When a worn surge cartridge disconnects, a copper arm 0.8 mm thick swings up by 28° about a fixed pin of 2.4 mm. This part turns with it, has to take a green mark out of a window, and must put insulation between the arm and the hot solder pad it left. From the pin, the pad is 24 mm in front and 5 mm across, and the arm's 5 mm wide foot sits on it. The arm lies 1.7 mm above the pad's face; its solder is 0.3 mm thick. It has a 5 mm hole round the pin and a 2 mm hole 14 mm in front and 1 mm down. Its spring hooks through it 9 mm in front and 1.5 mm up. The pin ends 6.7 mm above the pad's face, and the cartridge's wall, 0.5 mm further, keeps this part on it. Two fixed stops end the swing on this part's edges: one under it at rest, 24 mm in front and 15.7 mm down, and one that its upper edge meets after 28°, 31 mm out from the pin. The window, 2.2 mm wide and 6.5 mm high, is centred 8.9 mm down, just beyond a radius of 37 mm; sideways, its middle lies 0.5 mm past the pad's face, away from the arm. Solder melts at 138 °C; V-0 is required. We use 150,000 a year.

One moulding can be shutter, flag and bearing, so nothing has to be timed between them. PBT-GF30 V0 stays solid well above the solder's 138 °C and is moulded in green, which saves painting.

The lever's plate is 1.4 mm thick and fills the space between arm and solder level. Its upper edge waits 0.4 mm below the pad. As the arm rises, that edge sweeps across the molten solder, 0.3 mm above the pad's face, and the plate behind it, down to 15.7 mm below the pivot, ends over the whole pad.

The flag is a curved strip at 37 mm radius, 1 mm thick and 8.5 mm high, 1 mm more than the window at each end. A 28° swing lifts it by about 18 mm, fully out of sight.

A 4.8 mm hub passes through the arm and has a 2.7 mm bore, loose enough on the pin not to stick. A 1.8 mm peg goes through the arm's second hole and is hot-staked to a 3 mm head.

CAD program (FreeCAD, mm):

```python
"""Flag lever. Turns with the arm: its blade cuts the molten solder and covers the pad, and its green flag leaves the window.

The pin's axis is the x axis, with -y to the front and z up; x grows from the pad towards the arm, and the pad's face is at x = 0.5.
Only WINDOW_Z and PIVOT_Z count from the cartridge's middle.
"""

import math

import FreeCAD as App
import Part
from FreeCAD import Vector

DRAFT = 0.55
PLAY = 0.15
COPPER_T = 0.8
WINDOW_H = 6.5
WINDOW_Z = -11.4
WEB = 1.2
PIVOT_Z = -2.5
PIVOT_D = 2.4
HUB_D = 4.8
HUB_X = 7.1
PAD_D = 5
PAD_H = 1.1
SOLDER_T = 0.3
PAD_X = PAD_H - WEB / 2
PEG_AT, PEG_D, STAKE_D, STAKE_H = (-14, -1), 1.8, 3, 0.8
LEVER_X, LEVER_T, FLAG_R, FLAG_T, FLAG_X, FLAG_H = PAD_X + SOLDER_T, 1.4, 37, 1, -3.5, WINDOW_H + 2
SHUTTER_TOP, SHUTTER_LOW, JOGGLE_Y = -PAD_D / 2 - 0.4, -15.7, -18.5
ARM_X = LEVER_X + LEVER_T
ARM_LOW = -3.5
EYE_D = 8


def prism(points, way):
    """Extrudes the closed polygon through the points."""
    return Part.Face(Part.makePolygon(points + points[:1])).extrude(way)


def pin(x, place, d, length):
    """Round pin or hole at (y, z), from x to the right."""
    return Part.makeCylinder(d / 2, length, Vector(x, *place), Vector(1, 0, 0))


low, notch = WINDOW_Z - FLAG_H / 2 - PIVOT_Z, JOGGLE_Y + 1
outline = [(0, 0.5), (notch, 0.5), (notch, SHUTTER_TOP), (-FLAG_R, SHUTTER_TOP), (-FLAG_R, low), (-31, low),
           (-27, SHUTTER_LOW), (-16, SHUTTER_LOW), (0, ARM_LOW)]
blade = prism([Vector(LEVER_X, y, z) for y, z in outline], Vector(LEVER_T, 0, 0))
blade = blade.common(pin(LEVER_X, (0, 0), 2 * FLAG_R, LEVER_T))
# the eye's seam is turned into the blade
eye = pin(LEVER_X, (0, 0), EYE_D, LEVER_T).rotated(Vector(0, 0, 0), Vector(1, 0, 0), 90)
lever = blade.fuse(eye).removeSplitter()

# flag: a piece of a ring, with draft on all its sides
depth = LEVER_X - FLAG_X
inset = depth * math.tan(math.radians(DRAFT))
root, left = Vector(LEVER_X, 0, 0), Vector(-1, 0, 0)
ring = Part.makeCone(FLAG_R, FLAG_R - inset, depth, root, left).cut(
    Part.makeCone(FLAG_R - FLAG_T, FLAG_R - FLAG_T + inset, depth, root, left))
top = low + FLAG_H
sector = prism([Vector(LEVER_X, -FLAG_R - 5, low), Vector(LEVER_X, -FLAG_R - 5, top),
                Vector(FLAG_X, -FLAG_R - 5, top - inset), Vector(FLAG_X, -FLAG_R - 5, low + inset)],
               Vector(0, 10, 0))
flag = ring.common(sector)

# hub and drive peg; the peg's head is drawn as staked, but the peg is moulded plain, about 3 long, to pass the arm's hole
hub = pin(ARM_X, (0, 0), HUB_D, HUB_X - ARM_X)
peg = pin(ARM_X, PEG_AT, PEG_D, COPPER_T)
stake = pin(ARM_X + COPPER_T, PEG_AT, STAKE_D, STAKE_H)

lever = lever.multiFuse([flag, hub, peg, stake]).removeSplitter()
lever = lever.cut(pin(LEVER_X, (0, 0), PIVOT_D + 2 * PLAY, HUB_X))

result = lever.removeSplitter()
Part.show(result)
```
